At the tip of a robot arm that works beside people, twelve screw heads lie sunk in the front face of the tool flange, and a soft cover has to hide them and round off the edge. From that face the flange's side runs back 12 mm at 82 mm diameter, with a 1.5 mm chamfer at the corner, and ends at a light ring that must stay visible; a 63 mm boss stands 8 mm forward and takes the tool, whose plate may be wider than the boss. The arm behind is 86 mm across, the cover must come off by hand so that the screws can be reached, and 500 are needed a year.

Rubber gives the soft edge and can hold itself by its own stretch, so the cover needs no screws. It is pressed from grey nitrile.

It is moulded 0.5 mm tighter than the flange all round: 81 mm inside for the 82 mm side, and a 62 mm opening for the 63 mm boss. It thus grips on both. Moulded 86 mm wide outside, as the arm is, it would stretch to about 87 mm on the flange and stand nearly 0.5 mm proud. So it is moulded 85 mm wide, and stretches to about 86 mm, which continues the line of the arm.

The side is 12 mm deep and stops at the light ring. The front is 2 mm thick, which leaves 6 mm of the boss free, so a wide tool plate doesn't touch the rubber.

The outer edge has a 6 mm radius. With a square corner inside, only about 0.3 mm of rubber would be left there; the 1.5 mm chamfer, which follows the flange's, keeps about 1.3 mm.

The model, in CadQuery:

```python
"""Nose cover. A soft rounded cover over the tool flange's screws; it leaves the boss bare.

z points forward, to the tool. The flange's front face is at z = 61, and the cover's open end, at the light ring, is at z = 49.
"""

import cadquery as cq

TOOL_R = 43
TOOL_BODY = 46
LIGHT = 3
TOOL_NOSE = 63
TOOL_EDGE = 6
NOSE_COVER, NOSE_GRIP, NOSE_CHAMFER = 2, 0.5, 1.5  # the wall's thickness, how much smaller in radius it is moulded, inside and out, and the flange's edge under it
ISO_BOSS = 63


def nose_skin():
    return (
        cq.Workplane("XY", origin=(0, 0, TOOL_BODY + LIGHT))
        .circle(TOOL_R - NOSE_GRIP)  # on the flange it stretches to the arm's radius
        .extrude(TOOL_NOSE - TOOL_BODY - LIGHT)
        .faces(">Z")
        .edges()
        .fillet(TOOL_EDGE)
    )


def nose_room():
    r, boss, low, high = TOOL_R - NOSE_COVER - NOSE_GRIP, ISO_BOSS / 2 - NOSE_GRIP, TOOL_BODY + LIGHT, TOOL_NOSE - NOSE_COVER
    return (
        cq.Workplane("XY", origin=(0, 0, low))
        .circle(r)
        .extrude(high - low)
        .faces(">Z")
        .edges()
        .chamfer(NOSE_CHAMFER)
        .faces(">Z")
        .workplane()
        .circle(boss)
        .extrude(TOOL_NOSE - high)
    )


cover = nose_skin().cut(nose_room())

result = cover
```
